- Housing for a 160 mm dial pressure gauge, hosed down outdoors, -30 to +50 °C. 10,000 a year.
- Datum: middle of the dial's face, z towards the reader.
- Inside: a 146 mm dial; a measuring tube reaching 67.5 mm from the axis.
- The socket carries the case. Its vertical axis is at z = -19.5. Its 25 mm head has flats 22.4 mm apart, below shoulders 72.6 mm under the dial's centre.
- Bezel: bore 161.5 mm, six lugs 60° apart, each 14 mm long, reaching in to radius 79.5. A 20° clockwise twist must draw it back 2.6 mm, to lug faces at z = -0.5.
- Gasket lip: free end at z = 3.5, radius 75.3 to 76.5; to be folded 1.5 mm.
- Rubber plugs: 8 mm hole on top at z = -19.5, flange 12.6 mm; 25 mm hole in the back's centre.
- A burst pushes each lug forward with 267 N.
- Mass left for the case: 0.6 kg.

The mass limit decides the process. Deep drawn from 0.91 mm 304 sheet, the case weighs about 0.3 kg. Cast walls of 3 mm would bring it to about 0.95 kg, past the 0.6 kg allowed.

The 148.2 mm bore leaves 1.1 mm round the dial and 6.6 mm beside the tube.

The rim turns out and back to 161 mm, just inside the bezel. Its edge is trimmed into six ramps. Notches 17 mm wide admit the lugs, which climb to a level land, so the gasket's push can't turn them back. The ramps are laid out to rise 3 mm, because each notch cuts off the top 0.4 mm of its ramp; that leaves the climb of 2.6 mm required. A rise of 2.6 mm would leave only 2.3 mm. A 2 mm step stops the twist. In a burst each land bears 267/(14 x 0.91) = 21 MPa.

The rim's front face is at z = 5, which folds the gasket lip by 1.5 mm.

Two flats are drawn into the round wall. The lower one seats the socket's shoulders, and its keyed hole stops the case turning before it is welded. The upper one, 17.3 mm wide, gives the plug's flange a flat seat. Holes are pierced after drawing, which would distort them.

The part in build123d (millimetres):

```python
"""Case."""

from math import cos, radians, sin
from build123d import *

SOCKET_Z = -19.5
CASE_T = 0.91
HEAD_D = 25
KEY_FLATS = 22.4
WELD_PLAY = 0.1
CASE_D, BACK_Z, BACK_R, RIM_Z = 150, -42, 3, 5
SOCKET_FLAT, FILL_FLAT, FLAT_TO, FLAT_RUN = 73.5, 74.5, -5, 3  # flats drawn in the wall, from its axis
RIM_D, RIM_R, SKIRT_Z = 161, 1.6, -2.5  # turned-back rim that carries the ramps
BEZEL_FRONT = 16
LUGS = 6
LUG_AT = 36
LUG_ARC = 10
LUG_Z = -0.5
TWIST, NOTCH_W, NOTCH_R, RAMP_RISE = 20, 17, 78.6, 3  # the notch cuts off the ramp's top, which leaves a climb of 2.6
FILL_D, BLOWOUT_D = 8, 25


def polar(r, angle, about=(0, 0)):
    return about[0] + r * cos(radians(angle)), about[1] + r * sin(radians(angle))


LAND, ENTRY = polar(RIM_D / 2, LUG_ARC / 2)[1], polar(RIM_D / 2, TWIST - LUG_ARC / 2)[1]
RAMP = [(-LAND, SKIRT_Z - 1), (ENTRY, SKIRT_Z - 1), (ENTRY, LUG_Z + RAMP_RISE), (LAND, LUG_Z), (-LAND, LUG_Z)]
LUG_ANGLES = [LUG_AT + i * 360 / LUGS for i in range(LUGS)]


def outline(points, plane=Plane.XY):
    """Polygon of (x, y), or (x, y, radius) for a rounded corner."""
    with BuildSketch(plane) as shape:
        Polygon(*[p[:2] for p in points], align=None)
        for x, y, radius in (p for p in points if len(p) == 3):
            fillet(shape.vertices().sort_by_distance((x, y, 0))[0], radius)
    return shape.sketch


def revolved(points, arc=360):
    """Half section (r, z) revolved about z, evenly to both sides of +x if not all round."""
    with BuildPart() as body:
        revolve(outline(points, Plane.XZ.rotated((0, 0, -(arc % 360) / 2))), Axis.Z, arc)
    return body.part


CASE_OUT = [(0, BACK_Z), (CASE_D / 2, BACK_Z, BACK_R), (CASE_D / 2, RIM_Z - CASE_T, RIM_R),
            (RIM_D / 2 - CASE_T, RIM_Z - CASE_T, RIM_R), (RIM_D / 2 - CASE_T, SKIRT_Z)]
CASE_IN = [(0, BACK_Z + CASE_T), (CASE_D / 2 - CASE_T, BACK_Z + CASE_T, BACK_R - CASE_T), (CASE_D / 2 - CASE_T, RIM_Z, RIM_R + CASE_T),
           (RIM_D / 2, RIM_Z, RIM_R + CASE_T), (RIM_D / 2, SKIRT_Z)]


def bayonet_cut(angle):
    """What is cut from the rim for one lug: its ramp, and the notch by which it comes in"""
    with BuildPart() as cut:
        extrude(outline(RAMP, Plane.YZ.rotated((0, 0, angle)).offset(NOTCH_R)), 3, both=True)
        with PolarLocations(NOTCH_R + 2, 1, angle + TWIST):
            Box(4, NOTCH_W, 2 * BEZEL_FRONT)
    return cut.part


def flattened(points, inset=0):
    """Revolved, less the flats for socket and fill plug. They run out at the back, so the punch draws them"""
    with BuildPart() as body:
        add(revolved(points))
        for r, side in (SOCKET_FLAT - inset, -1), (FILL_FLAT - inset, 1):
            back, wall, heel = BACK_Z + inset, CASE_D / 2 + 0.1 - inset, r - BACK_R - 1
            flat = [(heel, back - 1), (heel, back), (r, back, BACK_R - inset), (r, FLAT_TO + inset / 4, BACK_R + inset),
                    (wall, FLAT_TO + FLAT_RUN + inset / 4), (wall, back - 1)]
            extrude(outline(flat, Plane.XZ.rotated((0, 0, 90 * side))), HEAD_D, both=True, mode=Mode.SUBTRACT)
    return body.part


def socket_hole():
    with BuildSketch() as hole:
        Circle((HEAD_D + WELD_PLAY) / 2)
        Rectangle(KEY_FLATS + WELD_PLAY, 2 * HEAD_D, mode=Mode.INTERSECT)
    return hole.sketch


with BuildPart() as case:
    add(flattened(CASE_OUT + [*CASE_IN[:-3:-1], (0, RIM_Z)]))
    add(flattened(CASE_IN[:3] + [(RIM_D, RIM_Z), (0, BEZEL_FRONT)], CASE_T), mode=Mode.SUBTRACT)
    for angle in LUG_ANGLES:
        add(bayonet_cut(angle), mode=Mode.SUBTRACT)
    with BuildSketch(Plane.XZ), Locations((0, SOCKET_Z)):
        add(socket_hole())
    extrude(amount=CASE_D, mode=Mode.SUBTRACT)
    with BuildSketch(Plane.XZ), Locations((0, SOCKET_Z)):
        Circle(FILL_D / 2)
    extrude(amount=-CASE_D, mode=Mode.SUBTRACT)
    Hole(BLOWOUT_D / 2)

result = case.part
```
